- Closes the upper end of a disposable 50 mL pipette and connects it to a hand-held controller.
- Datum: the end face of the pipette's polystyrene tube, 24.5 mm outside, bore 22.4 mm held to 0.1 mm, end up to 0.2 mm out of square. Airtight joint, no adhesive.
- Controller: a rubber nose narrowing from 9.3 to 4.3 mm over 22 mm, made for an 8 mm mouth end pushed in 15 mm with up to 25 N. ISO 12771 asks for a suction tube 20 to 28 mm long, 6 to 9 mm outside, 2 to 6 mm inside, square-ended.
- Holds a bought fibre filter, 5.8 mm across and 10 mm long, which seals at 10 to 20% squeeze and mustn't be blown into the tube.
- Worst load: 5 N sideways at the pipette's outlet, 207 mm below the datum, with the mouth end gripped. Also 0.4 bar inside.
- -20 to +50 °C, gamma sterilised.
- Quantity: 2,000,000 a year.

The sideways knock governs. Where the rubber grips, 15 mm up, it gives 5 N × 222 mm / 45 mm³ = 25 MPa; polystyrene breaks near 45 MPa. I still choose it, since it is cheap and welds to the tube. The root gets a 1.5 mm radius and the cap is 2.5 mm thick. The peak in the radius has to be tested.

The stem is 21 mm long and tapers 1° a side, with 8.0 mm at 5 mm from its end. It is moulded without a parting line, which would leak in the rubber.

Its bore grows from 5.0 mm, squeezing the filter by 11 to 14%. A 3 mm hole in the cap leaves a ledge as the filter's stop. The 6.4 mm funnel that leads the filter in exceeds the standard's 6 mm for its first 0.6 mm.

A 22.7 mm spigot melts into the bore, so a crooked tube end doesn't matter.

The part in build123d (millimetres):

```python
"""Mouthpiece."""

from math import radians, tan
from build123d import *

DRAFT = 0.5
EDGE_R = 0.3
BARREL_D = 24.5
BORE = 22.4  # held to 0.1, which is 0.9% of the volume
R = BARREL_D / 2
SPIGOT_L = 2
SPIGOT_R = BORE / 2 + 0.15  # as moulded; what stands over the bore melts
SPIGOT_IN = BORE / 2 - 0.6
THROAT_R = SPIGOT_IN + 0.1  # draft inside the spigot, which then flares to its lip
LIP_R = BORE / 2 - 0.15  # enters the cold bore and centres the moulding
LEAD_L = 0.5  # from the lip to the full spigot; the first melt fills this lead-in
TRAP_W, TRAP_H, TRAP_R = 0.5, 0.6, 0.2  # groove round the spigot's root that takes the rest of the melt
COLLAR_L = 1.5  # from the seam to the mould's parting line and gate
CAP_H = 4
CAP_T = 2.5  # carries the stem's bending when the tip is knocked
STEM_D = 8  # serological pipette mouth end, for a controller's rubber nose
SEAL_L = 5  # from the stem's end to where it has that size
STEM_L = 21
STEM_ANGLE = 1
ROOT_R = 1.5  # over half the cap's wall, as a moulding wants; a sharper root cracks when the tip is knocked
NOOK_R = 0.5  # under the cap
VENT_D = 3  # the cap round this hole is the plug's stop
SEAT_D = 5  # the stem's bore at the stop
MOUTH_D, MOUTH_L = 6.4, 1.5  # funnel that is wider than the free plug and leads it in


def corners(sketch, *points):
    """The sketch's vertices at these points."""
    return [sketch.vertices().sort_by_distance(p)[0] for p in points]


def trap_floor(x, way):
    """The two corners at the bottom of the flash trap."""
    return [(x - way * TRAP_H, SPIGOT_R + TRAP_W), (x - way * TRAP_H, SPIGOT_R)]


def shear_joint(x, way):
    """Outline from the collar over the seam at x and the flash trap to the lip of the spigot, which points along way."""
    end = x + way * SPIGOT_L
    return [(x - way * COLLAR_L, R), (x, R), (x, SPIGOT_R + TRAP_W), *trap_floor(x, way), (end - way * LEAD_L, SPIGOT_R), (end, LIP_R)]


slope, taper, top, ceiling = tan(radians(DRAFT)), tan(radians(STEM_ANGLE)), CAP_H + STEM_L, CAP_H - CAP_T
edge, nook = (CAP_H, R - (CAP_H - COLLAR_L) * slope), (ceiling, SPIGOT_IN)
root, end = (CAP_H, STEM_D / 2 + (STEM_L - SEAL_L) * taper), (top, STEM_D / 2 - SEAL_L * taper)
seat, funnel = (CAP_H, SEAT_D / 2), (top - MOUTH_L, SEAT_D / 2 + (STEM_L - MOUTH_L) * slope)
with BuildPart() as mouthpiece:
    with BuildSketch() as section:
        Polygon(*shear_joint(0, -1), (LEAD_L - SPIGOT_L, THROAT_R), nook, (ceiling, VENT_D / 2), (CAP_H, VENT_D / 2),
                seat, funnel, (top, MOUTH_D / 2), end, root, edge, align=None)
        fillet(corners(section, root), ROOT_R)
        fillet(corners(section, nook), NOOK_R)
        fillet(corners(section, edge, end, seat), EDGE_R)
        fillet(corners(section, *trap_floor(0, -1)), TRAP_R)
    revolve(axis=Axis.X)

result = mouthpiece.part
```
